The first wheel after a servo's motor runs fast and carries little: about 6,400 rpm and 0.0066 N m at stall. Please design it for 100,000 a year.

All heights are from its underside. The motor's pinion is 4.2 mm away and has 10 teeth of module 0.2, 20 degrees, shift +0.35, with a face from -0.6 to 0.9 mm. The ratio is 3.2 : 1.

The wheel turns with a brass pinion on the same axis. That pinion's full teeth start at 0.8 mm. Below them its 11 teeth (module 0.2, 20 degrees, shift +0.35) go on down to 0, cut to 2.5 mm across, and run on a fixed pad.

The case lies 0.4 mm below the wheel, a fixed post stands 3.8 mm from its axis, the teeth of a steel pinion beside it come within 3.58 mm of that axis, and another gear passes overhead at 1.3 mm.

With 3.2 : 1 at 4.2 mm centres, the wheel needs 32 teeth of module 0.2 and a shift of -0.35. It is then 6.64 mm across and passes the post by almost 0.5 mm and the steel pinion by 0.26 mm.

The tooth load is only 0.0066 N m / 3.2 mm = 2.1 N, so a flat disc 0.8 mm thick is enough. That matches the length of the pinion's lower end and leaves 0.5 mm under the gear overhead.

The hole follows the pinion's shortened teeth with 0.01 mm of interference. They key the two together, and the light press hardly closes the pinion's bore.

I use drawn pinion wire in brass C360. Its teeth are finished when it arrives, so a wheel is only drilled, chamfered, parted off and broached. The wire is held by its teeth while it is drilled, which keeps the hole concentric with them. At this speed that matters for noise and even mesh.

The model, in build123d:

```python
"""Wheel 1."""

import math
from collections import namedtuple
from build123d import *

def polar(radius, angle, centre=(0, 0)):
    return (centre[0] + radius * math.cos(math.radians(angle)), centre[1] + radius * math.sin(math.radians(angle)))


Teeth = namedtuple("Teeth", "count module shift topped thinned angle", defaults=(0, 0.075, 20))
WHEEL_1 = Teeth(32, 0.2, -0.35, 0.05)
PINION_1 = Teeth(11, 0.2, 0.35)
PINION_2 = Teeth(11, 0.25, 0.35, 0.05)
PINION_3 = Teeth(11, 0.3, 0.2, 0.05, 0.06, 25)
PINION_4 = Teeth(11, 0.4, 0.3, 0, 0.04)
ROOT_ROUND = 0.33  # height of the full round root, in modules
STUB_D = {PINION_1: 2.5, PINION_2: 2.9, PINION_3: 3.3, PINION_4: 4.3}  # shortened teeth that key each pinion in its wheel
STUB_PRESS = {PINION_1: 0.01, PINION_2: 0.03, PINION_3: 0.01, PINION_4: 0.01}  # light on the turned stubs, as their teeth carry the torque; pinion 2's is as moulded
FINE_CHAMFER = 0.08


def tip_d(teeth):
    return teeth.module * (teeth.count + 2 + 2 * teeth.shift - 2 * teeth.topped)


def root_d(teeth):
    return teeth.module * (teeth.count - 2.5 + 2 * teeth.shift)


def base_d(teeth):
    return teeth.module * teeth.count * math.cos(math.radians(teeth.angle))


WHEEL_1_T = 0.8


def half_tooth(teeth, radius):
    """Half the angle that an involute tooth fills at that radius."""
    angle = math.radians(teeth.angle)
    involute = lambda a: math.tan(a) - a
    at_pitch = (math.pi / 2 + 2 * teeth.shift * math.tan(angle) - teeth.thinned) / teeth.count
    return math.degrees(at_pitch + involute(angle) - involute(math.acos(min(base_d(teeth) / 2 / radius, 1))))


def tooth(teeth, k, steps, outside=None):
    """Points of the k-th tooth, the first on +x: up one involute, down the other, and through the round root after it."""
    pitch = 360 / teeth.count
    foot, tip = max(root_d(teeth) / 2 + ROOT_ROUND * teeth.module, base_d(teeth) / 2), (outside or tip_d(teeth)) / 2
    flank = [(r, half_tooth(teeth, r)) for r in (foot + (tip - foot) * (step / steps) ** 1.5 for step in range(steps + 1))]
    rising = [polar(r, k * pitch - half) for r, half in flank]
    falling = [polar(r, k * pitch + half) for r, half in reversed(flank)]
    return rising, falling, [falling[-1], polar(root_d(teeth) / 2, (k + 0.5) * pitch), polar(foot, (k + 1) * pitch - flank[0][1])]


def gear_sketch(teeth):
    with BuildSketch(mode=Mode.PRIVATE) as sketch:
        with BuildLine():
            for k in range(teeth.count):
                rising, falling, root = tooth(teeth, k, 6)
                Spline(*rising)
                RadiusArc(rising[-1], falling[0], -tip_d(teeth) / 2)
                Spline(*falling)
                ThreePointArc(*root)
        make_face()
    return sketch.sketch


def inner_points(arc, steps):
    return [tuple(arc @ (step / steps))[:2] for step in range(1, steps)]


def tooth_corners(teeth, steps, outside=None, tip_steps=1):
    """The same outline as a polygon, with that many steps in each flank and root, and in each tip."""
    corners = []
    for k in range(teeth.count):
        rising, falling, root = tooth(teeth, k, steps, outside)
        tip = Edge.make_three_point_arc(rising[-1], polar((outside or tip_d(teeth)) / 2, k * 360 / teeth.count), falling[0])
        corners += [*rising, *inner_points(tip, tip_steps), *falling, *inner_points(Edge.make_three_point_arc(*root), steps)]
    return corners


def star(pinion):
    """Corners of the hole in a wheel that grips its pinion's stub; its crests follow the stub's round tips."""
    tight = 1 - STUB_PRESS[pinion] / STUB_D[pinion]
    return [(x * tight, y * tight) for x, y in tooth_corners(pinion, 3, STUB_D[pinion], tip_steps=6)]


def half_section(points):
    """A profile of (radius, height) to revolve about z."""
    with BuildSketch(Plane.XZ, mode=Mode.PRIVATE) as sketch:
        Polygon(*points, align=None)
    return sketch.sketch


teeth = WHEEL_1
face = WHEEL_1_T
edge = FINE_CHAMFER
dish = []
pinion = PINION_1

tip = tip_d(teeth) / 2
with BuildPart() as wheel:
    revolve(half_section([(0, 0), (tip + edge, 0), (tip + edge, face - 2 * edge), (tip - edge, face), *dish, (0, dish[-1][1] if dish else face)]), Axis.Z)
    with BuildSketch():
        add(gear_sketch(teeth))
        Polygon(*star(pinion), align=None, mode=Mode.SUBTRACT)
    extrude(amount=face, mode=Mode.INTERSECT)

result = wheel.part
```
